Each arm of a spraying drone ends in a 50 mm carbon tube with one motor above it and one below. Design the piece that holds a motor to the tube; one design should serve both places.

Datum: the tube's axis is x, and the motor's axis is z.

1. The motor's face lies at z 50. It has four M6 threads at x ±14, y ±46 and a pilot 29 mm across and 2 mm high.
2. Two 7 mm drains in that face, at x ±30.5, must stay at least half open.
3. The tube has a 26 mm hole on the z axis for a hose and cable, and a 4.1 mm hole at x −22 that sets the motor's angle.
4. A cover is held by M3 screws at z 37 on both sides, at y ±28.5.
5. Loads: 440 N pulling away from the tube, twice one motor's lift, and 15 N m about z.
6. Motors must come off without loosening the grip on the tube.
7. Quantity: 400,000 a year, used outdoors in spray.

Everything that matters here has the same shape all along the tube: a half-round saddle, two flanges and a flat table. That suits an extrusion in 6061-T6, sawn to 60 mm, with only the pilot milled and the holes drilled. The length leaves just over half of each drain open.

Two of these pieces face each other round the tube. One flange has clearance holes and the other M5 threads, so a piece turned over mates with its twin and four screws clamp the pair. A 1.3 mm gap between the flanges lets the saddles grip. Holes in the table let a key reach the clamp screws.

The 6 mm table overhangs the flanges, so the motor's screws enter from beneath and the clamp stays tight. An M4 screw through the tube's wall sets the angle and backs up friction against turning or sliding on the tube. The 15 N m about z needs neither: the saddle's sides bear on the tube with about 375 N toward each end, 40 mm apart. Hollows between the webs save mass, and a 20 mm hole passes the hose and cable.

Bare aluminium corrodes in wet spray where it touches carbon fibre. So the piece is anodised about 15 µm thick and sealed, after the holes are drilled and tapped, so that the layer covers them too. Half of the layer grows outward, which takes about 0.03 mm off the threads' pitch diameter; they are tapped to 6G, 0.02 mm wider than usual, and the screws' own play covers the rest.

The model, in CadQuery:

```python
"""Motor mount. Two of these clamp the tube between them, and each carries a motor; a screw through the tube's wall clocks it"""

from math import cos, radians, sin, tan
import cadquery as cq

BOTH = (1, -1)
TUBE_D = 50
MOUNT_H = 50
MOUNT_L = 60
MOUNT_W = 57
MOUNT_FLANGE = 10
MOUNT_TABLE = 6
CLAMP_SCREW, COVER_SCREW_Z = (20, 34), 37
MOTOR_SCREWS = [(i * 14, j * 46) for i in BOTH for j in BOTH]
MOUNT_KEY = -22
KEY_SEAT = 33
PILOT_D = 29
PILOT_DEEP = 2.5
MOUNT_BASE = 0.65


def turned(corner, angle):
    c, s = cos(radians(angle)), sin(radians(angle))
    return (corner[0] * c - corner[1] * s, corner[0] * s + corner[1] * c, *corner[2:])


def both_sides(half):
    return half + [(-c[0], *c[1:]) for c in reversed(half)]


def arc(radius, start, end):
    """An arc about the origin as one rounded corner, between the corners at its ends."""
    return [turned((radius, 0), start), turned((radius / cos(radians(end - start) / 2), 0, radius - 0.01), (start + end) / 2), turned((radius, 0), end)]


def bar(corners):
    """A length of extrusion with its section through corners (y, z) or (y, z, radius)."""
    points = [cq.Vector(c[0], c[1]) for c in corners]
    runs = []
    for k, corner in enumerate(corners):
        tip = points[k]
        if len(corner) == 2:
            runs.append([tip])
            continue
        come = (tip - points[k - 1]).normalized()
        go = (points[(k + 1) % len(points)] - tip).normalized()
        r, half = corner[2], come.getAngle(go) / 2
        runs.append([tip - come * (r * tan(half)), tip + (go - come).normalized() * (r * (1 / cos(half) - 1)), tip + go * (r * tan(half))])
    runs = [[p.toTuple()[:2] for p in run] for run in runs]

    section = cq.Workplane("YZ", origin=(-MOUNT_L / 2, 0, 0)).moveTo(*runs[-1][-1])
    for run in runs:
        section = section.lineTo(*run[0])
        if len(run) == 3:
            section = section.threePointArc(run[1], run[2])
    return section.close().extrude(MOUNT_L)


MOUNT_SECTION = ([*arc(TUBE_D / 2, 178.5, 90), *arc(TUBE_D / 2, 90, 1.5)[1:],
                  *both_sides([(40, MOUNT_BASE), (40, MOUNT_FLANGE, 1), (MOUNT_W / 2, MOUNT_FLANGE, 0.5), (MOUNT_W / 2, MOUNT_H - MOUNT_TABLE, 1.5), (52, MOUNT_H - MOUNT_TABLE, 0.5), (52, MOUNT_H, 1)])],
                 [*([(i * c[0], *c[1:]) for c in [(25.5, 14, 1), (25.5, 33, 1), (19, 34, 1), (19, 45, 1), (13.5, 45, 1), (7, 28, 1), (17, 23.5, 10)]] for i in BOTH),
                  both_sides([(5.5, KEY_SEAT, 1), (10.5, 45, 1)])])

mount = bar(MOUNT_SECTION[0])
for void in MOUNT_SECTION[1]:
    mount = mount.cut(bar(void))

# Anodised 15 µm thick and sealed after drilling, against corrosion on the carbon tube; the threads are tapped to 6G to leave room for the layer
mount = (
    mount.copyWorkplane(cq.Workplane("XY", origin=(0, 0, MOUNT_H)))
    .pushPoints([(0, 0)]).hole(20, 30)
    .pushPoints(MOTOR_SCREWS).hole(6.6, MOUNT_TABLE + 1)
    .pushPoints([(i * CLAMP_SCREW[0], CLAMP_SCREW[1]) for i in BOTH]).hole(9.5, MOUNT_TABLE + 2)
    .pushPoints([(MOUNT_KEY, 0)]).hole(8, 6)
    .pushPoints([(0, 0)]).hole(PILOT_D, PILOT_DEEP)
)
mount = (
    mount.copyWorkplane(cq.Workplane("XY", origin=(0, 0, KEY_SEAT)))
    .pushPoints([(MOUNT_KEY, 0)]).hole(4, 12)
)
mount = (
    mount.copyWorkplane(cq.Workplane("XY", origin=(0, 0, MOUNT_BASE)))
    .pushPoints([(i * CLAMP_SCREW[0], CLAMP_SCREW[1]) for i in BOTH]).circle(5.5 / 2).cutBlind(10)
    .pushPoints([(i * CLAMP_SCREW[0], -CLAMP_SCREW[1]) for i in BOTH]).circle(5 / 2).cutBlind(13)
)
for i in BOTH:
    mount = (
        mount.copyWorkplane(cq.Workplane("XZ", origin=(0, i * MOUNT_W / 2, 0)))
        .pushPoints([(0, COVER_SCREW_Z)]).circle(3 / 2).cutBlind(i * 11.5)
    )

result = mount
```
